Four leads, two of 6 mm and two of 5, run through a robot's steel roll shaft and twist by up to 190° either way; something must keep them from rubbing on the steel. The shaft's bore is 28 mm and extends 143 mm back from its front end, behind which the leads bend away sideways. In front, the forearm's 50 mm socket leaves a gap of 2.2 mm between the shaft's end and its own floor, which has a 40 mm opening. The part turns with the shaft, in a dry place, and 400 are made each year.

Cable jackets slide well on acetal, and it turns cleanly from rod, so a lining needs no mould. The tube is 27.7 mm outside, an easy slide into the 28 mm bore, and 22 mm inside. The four leads pack into about 14 mm, so they have some 4 mm round them to twist in.

It reaches 147 mm back, 4 mm past the steel. The leads therefore bend over the liner's chamfered edge and not over the shaft's.

I hold it without screws or glue. A flange 2 mm thick and 46 mm across lies in the 2.2 mm gap, and its rim overlaps the 40 mm opening by 3 mm all round. The forearm catches it when it is bolted on, with 0.2 mm of end play so that the flange never keeps the two metal faces apart.

The model, in CadQuery:

```python
"""Cable liner. z runs forward from its rear end; the shaft's front end is at z = 147."""

import cadquery as cq

LEAD = 0.5  # lead-in chamfer

# its flange is caught between the roll shaft and the forearm
flange = (
    cq.Workplane("XY", origin=(0, 0, 147))
    .circle(46 / 2)
    .extrude(149 - 147)
    .edges("%CIRCLE")
    .chamfer(LEAD)
)

result = (
    cq.Workplane("XY")
    .circle(27.7 / 2)
    .extrude(147)
    .edges("<Z")
    .chamfer(LEAD)
    .union(flange)
    .faces("<Z")
    .workplane(origin=(0, 0, 0))
    .hole(22)
    .edges(cq.selectors.RadiusNthSelector(0))
    .chamfer(LEAD)
)
```
